- One of two tail fins that give a 53 g toy jet its outline; it has no control surface.
- It stands in a bed in the soft bead-foam airframe, 48.6 mm long and 4.4 wide, leaning outward 30° from vertical.
- Datum: middle of the bed's floor, aft positive. Two pockets go 3.55 deeper, each 3.5 wide: one from −21.05 to −14.95, the other from 12.95 to 21.05.
- The bed lies 30.6 above the ground; the aircraft may be 80 high.
- Worst load: a 1 m fall on its back, 0.52 J, partly on the fins. They must not splinter or cut.
- Every gram costs flight time.
- 400,000 a year, the same piece for left and right.

A fall on the back lands here, so the fin must bend and recover. I mould it in the same polypropylene bead foam as the airframe: about 6 cm³ at 45 g/l is only 0.3 g. The tool parts in the middle plane, and both faces carry the same panel lines, 0.5 deep, so one piece serves either side.

The root is 48.5 long and 4.3 thick, which leaves 0.05 all round for cement. Two tabs, 6 and 8 long and 3.5 deep, fill the pockets. Their unequal lengths and places stop the fin going in back to front. At 3.4 thick they are the hardest places for beads to fill, which the first tool must prove.

The fin tapers to 16.5 at a height of 44.3, so less foam stands at the end of the lever. Leaning 30°, it reaches about 70 above the ground. Tip corners are rounded to 4.5 and the free edges to 1.4, so nothing sharp meets a hand.

CAD program (build123d, mm):

```python
"""Fin."""

import functools
from build123d import *

SIDES = (1, -1)
LINE_W, LINE_DEPTH = 0.9, 0.5
FIN_ROOT, FIN_TIP, FIN_H, FIN_T, FIN_TIP_R, FIN_EDGE_R = 48.5, 16.5, 44.3, 4.3, 4.5, 1.4
FIN_TABS, FIN_TAB_DEPTH, FIN_TAB_T = ((-21, -15), (13, 21)), 3.5, 3.4
FIN_LINES = [[(-19, 2.5), (-5.8, 39), (5.8, 39), (19, 2.5)], [(-7.6, 35), (-2.2, 35), (1.8, 14), (4, 11.5), (15.8, 11.5)], [(1, 34.5), (7.7, 34.5)], [(6, 8.8), (16.7, 8.8)]]


def strip(points, width=LINE_W):
    """The corners of a band of that width along a polyline, anticlockwise."""
    points = [Vector(*p) for p in points]
    ways = [(b - a).normalized() for a, b in zip(points, points[1:])]
    left, right = [], []
    for p, a, b in zip(points, ways[:1] + ways, ways + ways[-1:]):
        across = Vector(-a.Y - b.Y, a.X + b.X) * (width / 2 / (1 + a.dot(b)))
        left.append(p + across)
        right.append(p - across)
    return [(p.X, p.Y) for p in right + left[::-1]]


def panel_lines(lines, mirrored=False):
    with BuildSketch() as plan:
        for line in lines:
            for side in SIDES[:1 + mirrored]:
                Polygon(*strip([(side * x, y) for x, y in line]), align=None)
    return plan.sketch


def fin_tabs(gap=0.0):
    with BuildPart() as tabs:
        with BuildSketch():
            for front, back in FIN_TABS:
                with Locations(((front + back) / 2, 0)):
                    Rectangle(back - front + 2 * gap, 2 * (FIN_TAB_DEPTH + gap))
        extrude(amount=FIN_TAB_T / 2 + gap, both=True)
    return tabs.part


@functools.cache
def make_fin():
    with BuildPart() as fin:
        with BuildSketch() as plan:
            Polygon((-FIN_ROOT / 2, 0), (FIN_ROOT / 2, 0), (FIN_TIP / 2, FIN_H), (-FIN_TIP / 2, FIN_H), align=None)
            fillet(plan.vertices().group_by(Axis.Y)[-1], FIN_TIP_R)
        extrude(amount=FIN_T / 2, both=True)
        fillet([e for side in (0, -1) for e in fin.edges().group_by(Axis.Z)[side] if e.center().Y > 1], FIN_EDGE_R)
        add(fin_tabs())
        for side in SIDES:
            extrude(Pos(0, 0, side * FIN_T / 2) * panel_lines(FIN_LINES), amount=LINE_DEPTH, both=True, mode=Mode.SUBTRACT)
    return fin.part


result = make_fin()
```
